- Keeps a ball bearing (55 × 90 × 18 mm) from leaving its seat in a robot's forearm. The bearing carries the rear end of a drive tube.
- Datum: the seat's face, on the tube's axis. The bearing's outer ring lies flush with it.
- Four M6 taps in the face on a 112 mm circle.
- A belt pulley is already on the tube when the screws go in. Its 66 mm hub turns inside this part, and its 98 mm rim begins 17 mm from the face.
- Room: 136 mm diameter on the face. The ring gets there on the tube, from behind, through a 130 mm hole in the forearm's rear wall.
- Axial load: about 100 N, the tubes' weight when the forearm points straight up.
- Dry and enclosed. 1,500 a year.

With 100 N to hold, a flat ring of 3 mm mild steel is ample. It is cut by laser, holes included, tumbled to break its edges and zinc-plated.

The 82 mm bore covers the outer 4 mm of the 90 mm bearing, so it bears on the outer ring only, and it clears the turning hub by 8 mm all round. The outside is 126 mm, which leaves 3.7 mm of metal beyond the 6.6 mm screw holes and passes the 130 mm hole with 2 mm to spare all round.

Because the bore is smaller than the pulley's rim, the ring has to be threaded onto the tube before the pulley. The screws can still follow: an M6 head on the 112 mm circle reaches in to radius 51, past the rim's 49. Ring and head together take 9 of the 17 mm in front of the rim.

The model, in build123d:

```python
"""Retainer."""

import math
from typing import NamedTuple
from build123d import *

FRONT = (1, 0, 0)
BACK = (-1, 0, 0)
LEFT = (0, 1, 0)
SEAT_PRESS = 0.0006  # the share by which a bearing seat in aluminium is bored under size; it grips up to 70 degrees C, and C4 clearance takes it when cold


def facing(way, x=0, y=0, z=0, turn=0):
    """The plane through a point that looks the given way, turned about its normal."""
    across = Vector(LEFT if way[0] else FRONT).rotate(Axis((0, 0, 0), way), turn)
    return Plane((x, y, z), across, way)


def polar(radius, angle):
    return radius * math.cos(math.radians(angle)), radius * math.sin(math.radians(angle))


def bolt_circle(d, count, start=0):
    return [polar(d / 2, start + 360 * k / count) for k in range(count)]


class Holes(NamedTuple):
    """A pattern of equal holes. kind: drill, tap, ream or flat (a spot face); counterbore: diameter, depth; pitch: of a fine thread."""
    face: Plane
    spots: list
    d: float
    depth: float
    kind: str = "drill"
    counterbore: tuple = (0, 0)
    pitch: float = 0


class Seat(NamedTuple):
    """A stepped bore: (diameter, depth) from the mouth inward. The diameters in fits have a lead-in."""
    face: Plane
    steps: list
    fits: tuple = ()


def seat_size(bearing):
    return round(bearing[1] * (1 - SEAT_PRESS), 2)


ARM_Z = 55
ROLL_BEARING = (55, 90, 18)
BRIDGE_SEAT = Seat(facing(BACK, -180, 0, ARM_Z), [(seat_size(ROLL_BEARING), ROLL_BEARING[2]), (82, 30)], (seat_size(ROLL_BEARING),))
RETAINER, RETAINER_TAPS = (82, 126, 3), Holes(BRIDGE_SEAT.face, bolt_circle(112, 4, 45), 6, 16, "tap")  # it clamps the roll bearing: bore, diameter, thickness


def retainer_sketch():
    with BuildSketch() as retainer:
        Circle(RETAINER[1] / 2)
        Circle(RETAINER[0] / 2, mode=Mode.SUBTRACT)
        with Locations(RETAINER_TAPS.spots):
            Circle(3.3, mode=Mode.SUBTRACT)
    return retainer.sketch


with BuildPart() as retainer:
    extrude(retainer_sketch(), RETAINER[2])

result = retainer.part
```
